- Left end of a head that tapes and peels microplates. It carries the roller's left bearing and holds the plate's left rim down while the seal comes off.
- Datum: roller's axis on the cheek's inner face. X runs right, Y back, Z up.
- Bearing: 13 x 5 mm, inner ring 8.2 across, pushing up with 30 N.
- Cross plate: its end face at X 0 covers Y -15 to -5, Z 25.5 to 55.5.
- Microplate: left edge at X 4.3, top at Z -12.1. It moves forward. Only its outer 6.5 mm may be touched, from 0.6 mm above.
- Tape: left edge at X 7. It folds up along a 45 degree line through X 7, Y -23 and X 10, Y -26; forward of that line the plate is open. The seal's last corner lets go at Y -103.
- Peeling can lift the rim with 40 N anywhere.
- The cover's inside is at X -24. Forward of Y -75 its corner rounds inward with a radius of 80 mm, to X -13 at Y -115.
- Wiped with 70% ethanol; 150 a year.

One milled aluminium piece holds both bearing and rim, so the hold-down's height follows from the roller's seat. It is anodised.

The upright is 8 mm thick: 5 for the bearing's seat and 3 behind it, with a 10 mm hole that clears the inner ring. Two dowels and two M4 screws fix it to the cross plate.

From its foot an arm, 8 wide and 10 high, runs forward with a lip 5 mm thick. The lip reaches 5.7 mm over the rim, or 6.1 with the plate's play in its nest, short of the 6.5 allowed. It starts at Y -37, clear of the folding tape, and its rear 8 mm rise by 2 toward the back so that the plate's edge can't catch. It ends at Y -115, so 12 mm of rim are still covered when the last corner lets go.

With 40 N at the tip, the arm just behind the lip bears 40 x 78 / (8 x 10² / 6) = 23 MPa. It bends up by 40 x 78³ / (3 x 69000 x 667) = 0.14 mm, small beside the 0.6 gap.

The model, in OpenSCAD:

```openscad
// Cheek.

$fn = 96;
eps = 0.01;

PLATE = 10;
PIVOT_X = 53;
PIN_DY = 46;
TRACK_X = PIVOT_X + PIN_DY / 2;
CARRIAGE_15 = [32, 58.8, 16, 25, 4];
COLUMN_Y = 358;
HEAD_Y = COLUMN_Y - CARRIAGE_15[2];
CHEEK_X = 29;
CHEEK_T = 8;
HEAD_FRONT = HEAD_Y - PLATE;
GUSSET_FRONT = HEAD_Y - 2 * PLATE;
GUSSET_FOOT = 223;
GUSSET_TIP = 253;
DOWEL_TIGHT = 3.98;
PEEL_Z = 186;
RIM_LEFT = TRACK_X - 37;
SKID_FRONT = 222;
SKID_BACK = 300;
SKID_H = 10;
ROLLER_Y = 337;
ROLLER_D = 25;
ROLLER_PROUD = 1;
ROLLER_Z = PEEL_Z + ROLLER_D / 2 - ROLLER_PROUD;
BEARING_686 = [6, 8.2, 13, 5];
SEAT_686 = BEARING_686[2] + 0.01;
CLEARANCE = 4.5;  // M4

CHEEK_AT = [CHEEK_X, ROLLER_Y, ROLLER_Z];

front = GUSSET_FRONT - 2;
back = ROLLER_Y + 10;
lip = PEEL_Z + SKID_H / 2;

function unit(v) = v / norm(v);

// The arc that rounds corner p between its neighbours a and b.
function arc(a, p, b, r) =
    let (u = unit(a - p),
         v = unit(b - p),
         half = acos(u * v) / 2,
         centre = p + unit(u + v) * r / sin(half),
         start = p + u * r / tan(half) - centre,
         from = atan2(start[1], start[0]),
         turn = (180 - 2 * half) * sign(v[0] * u[1] - v[1] * u[0]),
         steps = ceil($fn * abs(turn) / 360))
    [for (i = [0 : steps])
        centre + r * [cos(from + turn * i / steps), sin(from + turn * i / steps)]];

// A face from corners [x, y] or [x, y, radius].
module outline(corners) {
    n = len(corners);
    xy = [for (c = corners) [c[0], c[1]]];
    polygon([for (i = [0 : n - 1])
        each len(corners[i]) == 3
            ? arc(xy[(i + n - 1) % n], xy[i], xy[(i + 1) % n], corners[i][2])
            : [xy[i]]]);
}

// Extrudes a profile in y and z from x0 to x1.
module slab(x0, x1)
    translate([x0, 0, 0])
        rotate([90, 0, 90])
            linear_extrude(x1 - x0)
                children();

// A hole into the cheek's inner face.
module bore(y, z, d, depth)
    translate([CHEEK_X - depth, y, z])
        rotate([0, 90, 0])
            cylinder(d = d, h = depth + eps);

module cheek()
    difference() {
        union() {
            slab(CHEEK_X - CHEEK_T, CHEEK_X)
                outline([[SKID_FRONT, PEEL_Z, 2], [back, PEEL_Z, 10], [back, GUSSET_FOOT, 10],
                         [HEAD_FRONT + 3, GUSSET_TIP, 3], [front, GUSSET_TIP, 3],
                         [front, PEEL_Z + SKID_H, 20], [SKID_FRONT, PEEL_Z + SKID_H, 2]]);
            // lies over the plate's left rim
            slab(CHEEK_X - eps, RIM_LEFT)
                outline([[SKID_FRONT, PEEL_Z, 2], [SKID_BACK - 8, PEEL_Z, 20], [SKID_BACK, PEEL_Z + 2, 1],
                         [SKID_BACK, lip, 1], [SKID_FRONT, lip]]);
        }

        // roller bearing
        bore(ROLLER_Y, ROLLER_Z, SEAT_686, BEARING_686[3]);
        bore(ROLLER_Y, ROLLER_Z, 10, CHEEK_T + eps);

        // dowels
        for (z = [GUSSET_FOOT + 4.5, GUSSET_TIP - 4.5])
            bore(HEAD_FRONT - PLATE / 2, z, DOWEL_TIGHT, CHEEK_T + eps);

        // cheek screws
        for (z = [GUSSET_FOOT + 11, GUSSET_TIP - 11])
            bore(HEAD_FRONT - PLATE / 2, z, CLEARANCE, CHEEK_T + eps);
    }

translate(-CHEEK_AT) cheek();
```
